A benchtop screw feeder blows screws out through a hose. The hose leaves by a recess in the front of the case. This lining separates the recess from the works behind it.

- Heights are from the bench, depths from the case's front, widths from its middle.
- The case's opening is 96 mm wide. It reaches up to 105 mm in the front sheet and right through the bottom sheet, which ends 45 mm back.
- Those sheets' inner faces lie at 1.5 mm depth and 26.5 mm height, joined by a 14.5 mm inside radius.
- The chassis plate behind has a notch 102 mm wide that ends at 65.2 mm.
- A stand has its front face at 65 mm, with M3 threads 30 mm each side of the middle, at 135 mm.
- The outlet tube, with a sensor 66 mm wide, comes down from above. The 8 mm hose leaves forward, or backward under the case.
- 600 a year; visible, so white.

Three walls are enough: two sides and a back, folded from one strip of 1.21 mm steel. The top stays open for the outlet tube and its sensor. The bottom stays open too, because on some feeders the hose turns back under the case.

The sides stand 96 mm apart inside, level with the edges of the case's opening, so no ledge shows. They end 0.2 mm short of the front and bottom sheets, and their lower front corners have the same 14.5 mm radius as the case. The lining can thus be fitted first and the hood pushed over it. Outside it is 98.4 mm wide and passes through the chassis's notch with 1.8 mm on each side.

The walls run up to 143 mm, which is 38 mm above the opening. The two screws at 135 mm are then hidden behind the front sheet.

Laser cutting and two bends need no special tool for 600 a year. Powder coat matches the case.

CAD program (CadQuery, mm):

```python
"""Niche."""

import cadquery as cq

SKIN = 1.21
PANEL = 1.52
CLEARANCE = {3: 3.4, 4: 4.5, 5: 5.5, 6: 6.6, 8: 9}

CASE_Z = (25, 323)
CASE_R = 16
NICHE_HALF, NICHE_D, NICHE_Z = 48, 65, 105

x, low = NICHE_HALF + SKIN, CASE_Z[0] + PANEL + 0.2
front = PANEL + 0.2
depth, height = NICHE_D - front, NICHE_Z + 38 - low

# the space inside the folded sheet, open at the front, top and bottom
inside = (
    cq.Workplane("XY", origin=(0, front, low))
    .box(2 * NICHE_HALF, depth - SKIN, height, centered=(True, False, False))
    .edges("|Z and >Y")
    .fillet(SKIN)
)

screw_holes = (
    cq.Workplane("XZ", origin=(0, NICHE_D, 0))
    .pushPoints([(-30, 135), (30, 135)])
    .circle(CLEARANCE[3] / 2)
    .extrude(SKIN)
)

niche = (
    cq.Workplane("XY", origin=(0, front, low))
    .box(2 * x, depth, height, centered=(True, False, False))
    .edges("|Z and >Y")
    .fillet(2 * SKIN)
    # the lower front corners follow the rounding of the case
    .edges("|X and <Y and <Z")
    .fillet(CASE_R - PANEL)
    .cut(inside)
    .cut(screw_holes)
)

result = niche
```
